The main motor of a gear hobbing machine sits in a well inside a cast column. It is unbolted and drawn out through a hatch in the column's back. This part closes the hatch and holds the fan that cools the well.

Requirements, from the hatch's centre:
- Hatch: 320 mm square, in a flat iron wall that can be tapped.
- Other cover plates on the wall begin 205 mm to the left and right.
- Fan: a clip-in unit for a 223 mm square cut-out in thin sheet, with a frame 243 mm square, a body 90 mm deep and a mass of 1.7 kg.
- The column travels at up to 2.6 m/min, and the air is oily.
- One person must be able to remove it with the fan in place.
- Twelve a year.

A 1.7 kg fan on a slow column is a light load, so a flat 2 mm sheet of DC01 is enough, laser cut and painted. Thin sheet is also what the fan's clips are made for.

The plate is 376 mm square. It laps 28 mm over the hatch all round, and its edge stays 17 mm short of the cover plates beside it. The 223 mm cut-out sits in the middle, which leaves a border of about 76 mm, and the fan's 90 mm body passes freely through the hatch.

Four M6 screws sit at the corners, 172 mm from the centre both ways. That is 12 mm outside the hatch's edge, so they bite into solid wall. Four screws are quick to undo when the motor has to come out.

The model, in OpenSCAD:

```openscad
// Motor cover. Closes the main motor's hatch and carries the well's fan.

$fn = 96;

MOTOR_HATCH = 320;
FAN_CUTOUT = 223;
SHEET = 2;
SCREW_HOLE = 6.6;  // clearance for M6
CORNER = 10;
eps = 0.01;

MOTOR_COVER_SCREWS = MOTOR_HATCH / 2 + 12;

module drill() {
    for (x = [-1, 1], y = [-1, 1])
        translate([x * MOTOR_COVER_SCREWS, y * MOTOR_COVER_SCREWS, -eps])
            cylinder(d = SCREW_HOLE, h = SHEET + 2 * eps);
}

difference() {
    linear_extrude(SHEET)
        offset(r = CORNER)
            square(MOTOR_HATCH + 2 * (28 - CORNER), center = true);
    translate([-FAN_CUTOUT / 2, -FAN_CUTOUT / 2, -eps])
        cube([FAN_CUTOUT, FAN_CUTOUT, SHEET + 2 * eps]);
    drill();
}
```
